The flat water tank of a mopping robot is filled by hand through a 10 mm hole in its lid; this part closes the hole, yet must let air in as wicks draw the water out. Taking the floor of the round recess about the hole as zero height, the recess is 17.6 mm across and 1.6 mm deep with a finger-nail notch at one side, the lid is 2 mm thick at the hole, the tank's floor lies 10 mm below, and the robot's underside passes 1.9 mm above as the tank slides in. The plug is pulled out before every filling, must stay in when the tank is turned flat upside down with 10 mm of water in it, and is made 100,000 times a year.

The plug is squeezed into a hard hole hundreds of times and must spring back each time, so it is moulded silicone.

Its flange is 17 mm across and 1.5 mm thick. It lies just below the lid's surface, where the robot cannot catch it, and a nail reaches its edge through the notch.

The neck is 10.5 mm in the 10 mm hole, squeezed by 0.25 mm all round, and seals there. Below the 2 mm lid a bead of 11.1 mm snaps out and holds the plug. From the bead it tapers to 9.2 mm, to find the hole. The inside is hollow, so the bead can fold inwards, both in the hole and when it is stripped from the mould.

A 1.4 mm vent through the flange lets air in. Surface tension holds about 0.2 kPa across it, against 0.1 kPa from 10 mm of water, so a flat turnover should not run; tipped on edge, the tank can drip.

The part in CadQuery (millimetres):

```python
"""Tank plug."""

import cadquery as cq

FILLER_D = 10


def turned(profile):
    """A solid of revolution about z from (r, z) points."""
    return cq.Workplane("XZ").polyline(profile).close().revolve(360, (0, 0), (0, 1))


r = FILLER_D / 2
plug = turned([(0.7, 1.5), (r + 3.5, 1.5), (r + 3.5, 0), (r + 0.25, 0), (r + 0.25, -2.1), (r + 0.55, -2.7), (r - 0.4, -4.5), (r - 1.6, -4.5), (r - 1.8, 0), (0.7, 0)])  # with its vent and a bead

result = plug
```
